- Closes the ring-shaped gap at a furnace's mouth and carries a crucible by its lip.
- Datum: the mouth plane of the furnace's tantalum jacket, z = 0, downward positive. The jacket's bore is 39.9 mm. The seat's face must lie flush with the mouth.
- Crucible: lip 39.4 mm across, flat underneath from 32 mm outward, body 27.8 mm. With its charge it weighs 2.2 N.
- Live heater wire comes up to z = 2.5 on a 31 mm circle.
- Two thin shields, the larger 38.6 mm outside, end at z = 1.9. A third, 39.1 mm bore, ends at z = 8.4. All grow upward by up to 1.4 mm.
- Up to 1500 °C, in vacuum of 1e-10 mbar.
- 200 a year.

Sheet tantalum suits the heat and welds to the jacket. At 0.3 mm the face ends at z = 0.3, which leaves 2.2 mm to the live wire and 1.6 mm for the two inner shields to grow.

A flat ring this thin would be hard to hold square in the jacket. So the rim is turned down into a skirt, 6.8 mm deep overall, which guides the seat in the bore and stiffens its edge. The skirt is 39.7 mm outside, a slip fit, and 39.1 mm inside, so it passes round the 38.6 mm shield. It ends 1.6 mm above the third one.

The hole is 32.4 mm, just outside the curve under the crucible's lip, so the lip lies flat. The corner has a 0.6 mm inner radius, two sheet thicknesses. At 200 a year, spinning the rim over a form needs no press tool.

The part in CadQuery (millimetres):

```python
"""Lip seat. It is welded flush in the jacket's mouth, and its face carries the crucible's lip.

Here z points down into the furnace from the underside of the face, so the mouth plane is at z = -0.3.
"""

import cadquery as cq

JACKET_D = 40.5
JACKET_T = 0.3
JACKET_BORE = JACKET_D - 2 * JACKET_T
SLIP = 0.2
PLATE_D = JACKET_BORE - SLIP
SEAT_BORE, SEAT_T, SEAT_R, SEAT_SKIRT = 32.4, 0.3, 0.6, 6.5

seat = (
    cq.Workplane("XY", origin=(0, 0, -SEAT_T))
    .circle(PLATE_D / 2)
    .extrude(SEAT_SKIRT + SEAT_T)
    .faces("<Z")
    .edges()
    .fillet(SEAT_R + SEAT_T)
    .faces(">Z")
    .shell(-SEAT_T)
    .faces("<Z")
    .workplane()
    .hole(SEAT_BORE)
)

result = seat
```
